A robot charges through two brass strips on its painted aluminium front. Each strip needs a part that keeps it off the metal.

- Brass strip: 96 × 12 mm, flat at the back; 6 mm thick at its ends and 10 in the middle. Dock contacts slide on from the side.
- Front panel: 2 mm aluminium, with two 10.5 mm holes 50 mm apart, centred on the strip.
- A brass spacer of 7 mm passes through each hole to the strip and carries current and screw clamp. It allows 2 mm between panel and strip.
- Behind the panel lies a 3 mm acetal plate, which keeps the screws' washers off the metal.
- A second strip lies 34 mm above or below.
- Up to 29.2 V; splashes of disinfectant.
- 400 a year.

Three places could short: under the strip, at its ends and in the panel's holes. One sintered PA12 part covers all three, and 400 small pieces a year need no mould.

The floor is 2 mm thick, as the spacers allow, and 14 mm wide, so 1 mm shows along each side of the strip. With the floor's thickness, surface current has 3 mm to cross along the strip's sides, ample for 29.2 V.

At both ends a rounded stop rises 6 mm above the floor. With stops 1 mm lower a contact would still slide off, but on its way on, one that rides over a stop would meet 1 mm of square brass and could catch there. The strip's ends are 6 mm thick, so the stops lie level with them and a contact slides on and off without catching. Their outer upper edges are rounded 2 mm. The strip's pocket is 96.6 mm long, 0.3 mm free at each end.

Two sleeves of 10 mm enter the panel's holes and keep the spacers off the metal. They are 1.7 mm long in a 2 mm panel, so the floor always seats first. Round their tips, surface current has only their wall of 1.35 mm to cross, which is still enough for 29.2 V. Their bore of 7.3 mm lets the spacer pass freely, and the plastic carries no clamping force.

CAD program (CadQuery, mm):

```python
"""Strip insulator."""

import cadquery as cq

SKIRT_T = 2
STRIP_L = 96
STRIP_W = 12
STRIP_END = 6
STRIP_CROWN = 10
STRIP_SCREWS = 50
INSULATOR_T = 2
SLEEVE_D = 10
STRIP_SPACER_D = 7


def make_strip_insulator():
    strip = cq.Workplane("XY", origin=(0, 0, INSULATOR_T)).box(
        STRIP_L + 0.6, 2 * STRIP_W, STRIP_CROWN, centered=(True, True, False)
    )
    sleeves = (
        cq.Workplane("XY")
        .rarray(STRIP_SCREWS, 1, 2, 1)
        .circle(SLEEVE_D / 2)
        .extrude(-(SKIRT_T - 0.3))
    )
    return (
        cq.Workplane("XY")
        .slot2D(STRIP_L + 12, STRIP_W + 2)
        .extrude(INSULATOR_T + STRIP_END)  # the stops end level with the strip's ends
        .faces(">Z")
        .edges()
        .fillet(2)
        .cut(strip)
        .union(sleeves)
        .copyWorkplane(cq.Workplane("XY", origin=(0, 0, INSULATOR_T)))
        .rarray(STRIP_SCREWS, 1, 2, 1)
        .hole(STRIP_SPACER_D + 0.3)
    )


result = make_strip_insulator()
```
